The slides of a palletizing robot need a cover against dust and hands, in two halves. This is the near one, 60 a year.

Datum: waist axis; x forward, y to the far side, z from 600 mm below the pedestal's top. The halves meet at y = 122 with a 10 mm rubber strip between them. Moving parts and cables reach y = -240. Start at z = 684, clear of the turning joint.

Two arms, 190 mm wide about y = 0, come out through the top and swing fore and aft. They need an opening from (x 392, z 1105) in front, over the crest, down to z = 1470 at the back. The half must come off sideways with the arms in place.

It is held by M6 screws to steel bars at about (347, 705), (407, 1092), (-690, 1330) and (-690, 885), at y = ±105; the lowest front bar has only the +105 one. Motors inside give off heat. People will brush past it.

Sixty large covers a year suit vacuum forming: one cheap mould, then trimming on a router. I use orange ABS, 3.5 mm thick, which needs no paint. That is the finished wall. The tray's mouth is 0.85 m2 and its surface, with the bottom that is trimmed off, about 2.2 m2, so the sheet must start at about 3.5 x 2.2 / 0.85 = 9 mm.

The half is a deep tray, open toward the seam and 389 mm deep. Its faces draw in by at least 1.5 degrees so that it leaves the mould, and a 20 mm radius round the side keeps the sheet from thinning to nothing there. The side stands at y = -272 and leans in below z = 850.

The arm opening runs from y = -122 right out to the seam edge. It is therefore a notch, not a hole, and the half slides off past the arms. But it leaves a gap 239 mm wide above the slides, and there the cover keeps out neither hands nor dust. Against hands I ask the cell's designer for a fence 2 m high, outside the robot's sweep and at least 1 m from the cover, as an arm reaches 0.85 m. Its gate must stop the robot and keep it stopped while open. Against dust I ask the slides' designer for double wipers and scrapers on the guide blocks, and wipers on the ball nuts.

Eleven slanted slots in the side and eight in front let the heat out. The seven screw holes are 8 mm for M6. Up the back, over the 445 mm between screws, ABS on steel moves about 445 mm x 70e-6 x 20 K = 0.6 mm, and the holes allow 2. From front to back, over 1.1 m, it moves 1.5 mm, but that is along the rear screws, where the holes give nothing. The sheet takes it: even held quite rigid it would see only 0.0014 x 2,300 MPa = 3 MPa, and ABS bears about 40.

The model, in CadQuery:

```python
"""Near shell."""

from math import cos, hypot, radians, sin, tan
import cadquery as cq

SHELL_OUTLINE = ((295, 610, 0), (427, 850, 32), (427, 1072, 32), (155, 1350, 2200), (-285, 1612, 60), (-690, 1612, 100), (-690, 850, 32), (-502, 610, 0))
SHELL_BOTTOM, SHELL_WAIST, SHELL_EDGE = 684, 850, 20
SHELL_WALL = 3.5
SEAM_Y, SEAM_W, SHELL_DRAFT = 122, 10, 1.5
NEAR_SHELL = (-122, -272, -238, (24, 25, 34, 40, 18, 20, 18))  # crease, side, side at the bottom, how far each face is drawn in at the side
SLOT_FRONT, SLOT_REAR, SLOT_TURN, SLOT_R = (392, 1105), (-690, 1470), (-660, 1585), 22
SIDE_VENTS, SIDE_VENT, SIDE_VENT_PITCH, SIDE_VENT_X, SIDE_VENT_LEAN = 11, (150, 9), 48, -110, 42
FRONT_VENTS, FRONT_VENT_PITCH, VENT_Z = (2, 4), (108, 28), 762
FRONT_VENT_LEAN = 51  # routed on the slant because the half is too tall to stand on its back
FRONT_VENT = (88 * cos(radians(FRONT_VENT_LEAN)), 12)
SHELL_SCREW_Y = (-105, 105)
SHELL_HOLE = 8


def grid(dx, dy, nx=2, ny=2):
    return [((i - (nx - 1) / 2) * dx, (j - (ny - 1) / 2) * dy) for i in range(nx) for j in range(ny)]


def outline(workplane, *corners):
    """A closed wire from its corners: (x, y), or (x, y, radius) where it is rounded; the first is sharp."""
    points = [cq.Vector(c[0], c[1], 0) for c in corners]
    line = workplane.moveTo(points[0].x, points[0].y)
    for k in range(1, len(corners)):
        point = points[k]
        radius = corners[k][2] if len(corners[k]) > 2 else 0
        if not radius:
            line = line.lineTo(point.x, point.y)
            continue
        back, on = (points[k - 1] - point).normalized(), (points[(k + 1) % len(points)] - point).normalized()
        half = back.getAngle(on) / 2
        start = point + back * (radius / tan(half))
        middle = point + (back + on).normalized() * (radius / sin(half) - radius)
        end = point + on * (radius / tan(half))
        line = line.lineTo(start.x, start.y).threePointArc((middle.x, middle.y), (end.x, end.y))
    return line.close()


def offset_corners(corners, by):
    """The corners of an open line whose stretches are each moved to their left."""
    lines = []
    for a, b, step in zip(corners, corners[1:], by):
        way = cq.Vector(b[0] - a[0], b[1] - a[1], 0).normalized()
        left = cq.Vector(-way.y, way.x, 0) * step
        lines.append((cq.Vector(a[0], a[1], 0) + left, cq.Vector(b[0], b[1], 0) + left, way))
    inner = [a + u * ((b - a).cross(v).z / u.cross(v).z) for (a, _, u), (b, _, v) in zip(lines, lines[1:])]
    return [(p.x, p.y) for p in (lines[0][0], *inner, lines[-1][1])]


def shell_section(y, insets, wall):
    corners = offset_corners(SHELL_OUTLINE, [d + wall for d in insets])
    rounded = [(*p, c[2] - wall) if c[2] else p for p, c in zip(corners, SHELL_OUTLINE)]
    return outline(cq.Workplane("XZ", origin=(0, y, 0)), *rounded).val()


def drawn_in(y):
    """How far the draft has drawn the shell in at y."""
    return abs(y - SEAM_Y) * tan(radians(SHELL_DRAFT))


# The leaning lower side, with z outward
SHELL_SKIRT = cq.Plane(
    origin=(0, NEAR_SHELL[1], SHELL_WAIST),
    xDir=(1, 0, 0),
    normal=(0, SHELL_BOTTOM - SHELL_WAIST, -abs(NEAR_SHELL[1] - NEAR_SHELL[2])),
)


def shell_body(wall):
    """The solid form of the half, from the seam outward; with a wall, the room inside it."""
    crease, side, _, insets = NEAR_SHELL
    faces = len(SHELL_OUTLINE) - 1
    slopes = [(inset - drawn_in(crease)) / abs(side - crease) for inset in insets]
    insets = [inset + wall * (hypot(1, slope) - slope - 1) for inset, slope in zip(insets, slopes)]
    sections = [
        shell_section(SEAM_Y, [0] * faces, wall),
        shell_section(crease, [drawn_in(crease)] * faces, wall),
        shell_section(side + wall, insets, wall),
    ]
    below_skirt = cq.Workplane(SHELL_SKIRT).workplane(offset=-wall).rect(2000, 2000).extrude(500)
    body = cq.Workplane(obj=cq.Solid.makeLoft(sections, True)).cut(below_skirt)

    def on_rim(edge):
        return edge.Center().z > SHELL_BOTTOM and all(
            abs(p.y - side - wall) < 0.01 or abs(SHELL_SKIRT.toLocalCoords(p).z + wall) < 0.01
            for p in (edge.positionAt(0), edge.positionAt(0.5), edge.positionAt(1))
        )

    return body.edges().filter(on_rim).fillet(SHELL_EDGE - wall)


def shell_face(face, z, y):
    """A plane on a face of the shell's middle band, z outward and x across the robot."""
    a, b = SHELL_OUTLINE[face], SHELL_OUTLINE[face + 1]
    out = cq.Vector(b[1] - a[1], 0, a[0] - b[0]).normalized()
    origin = cq.Vector(a[0] + (b[0] - a[0]) * (z - a[1]) / (b[1] - a[1]), y, z) - out * drawn_in(y)
    return cq.Plane(origin, (0, 1, 0), out).rotated((0, -SHELL_DRAFT, 0))


SHELL_BARS = ((0, 705), (2, 1092), (5, 1330), (5, 885))  # face and height of each bar
SHELL_SCREWS = [(face, z, y) for face, z in SHELL_BARS for y in SHELL_SCREW_Y if (face, y) != (0, SHELL_SCREW_Y[0])]
SLOPE_VIEW, TOP_VIEW, REAR_VIEW = (cq.Plane((0, 0, 0), (0, 1, 0), z_dir) for z_dir in ((0.6, 0, 0.8), (0, 0, 1), (-1, 0, 0)))


def slot_cutters():
    """The arm slot on the slope, on top and at the back."""
    edge, past = NEAR_SHELL[0], SEAM_Y + 5
    crest = SHELL_OUTLINE[4][:2]
    cutters = []
    for view, a, b, radius, start in (
        (SLOPE_VIEW, SLOT_FRONT, (crest[0] - 40, crest[1]), SLOT_R, 900),
        (TOP_VIEW, crest, SLOT_TURN, 0, 900),
        (REAR_VIEW, SLOT_REAR, SLOT_TURN, SLOT_R, 600),
    ):
        end, on = (view.toLocalCoords(cq.Vector(x, 0, z)).y for x, z in (a, b))
        corners = ((past, end), (edge, end, radius), (edge, on), (past, on))
        cutters.append(outline(cq.Workplane(view).workplane(offset=start), *corners).extrude(900))
    return cutters


shell = shell_body(0).cut(shell_body(SHELL_WALL))

# Trim at the bottom and at the seam
shell = shell.intersect(
    cq.Workplane("XY", origin=(0, SEAM_Y - SEAM_W / 2, SHELL_BOTTOM))
    .center(0, -500)
    .box(2000, 1000, 1000, centered=(True, True, False))
)

for cutter in slot_cutters():
    shell = shell.cut(cutter)

shell = shell.cut(
    cq.Workplane(SHELL_SKIRT)
    .center(SIDE_VENT_X, VENT_Z - SHELL_WAIST)
    .rarray(SIDE_VENT_PITCH, 1, SIDE_VENTS, 1)
    .slot2D(*SIDE_VENT, -SIDE_VENT_LEAN)
    .extrude(10, both=True)
)

lean = radians(FRONT_VENT_LEAN)
for y, up in grid(*FRONT_VENT_PITCH, *FRONT_VENTS):
    view = cq.Plane(shell_face(0, VENT_Z + up, y).origin, (-sin(lean), cos(lean), 0), (cos(lean), sin(lean), 0))
    shell = shell.cut(cq.Workplane(view).slot2D(*FRONT_VENT).extrude(55, both=True))

for face, z, y in SHELL_SCREWS:
    shell = shell.cut(cq.Workplane(shell_face(face, z, y)).workplane(offset=-10).circle(SHELL_HOLE / 2).extrude(15))

result = shell
```
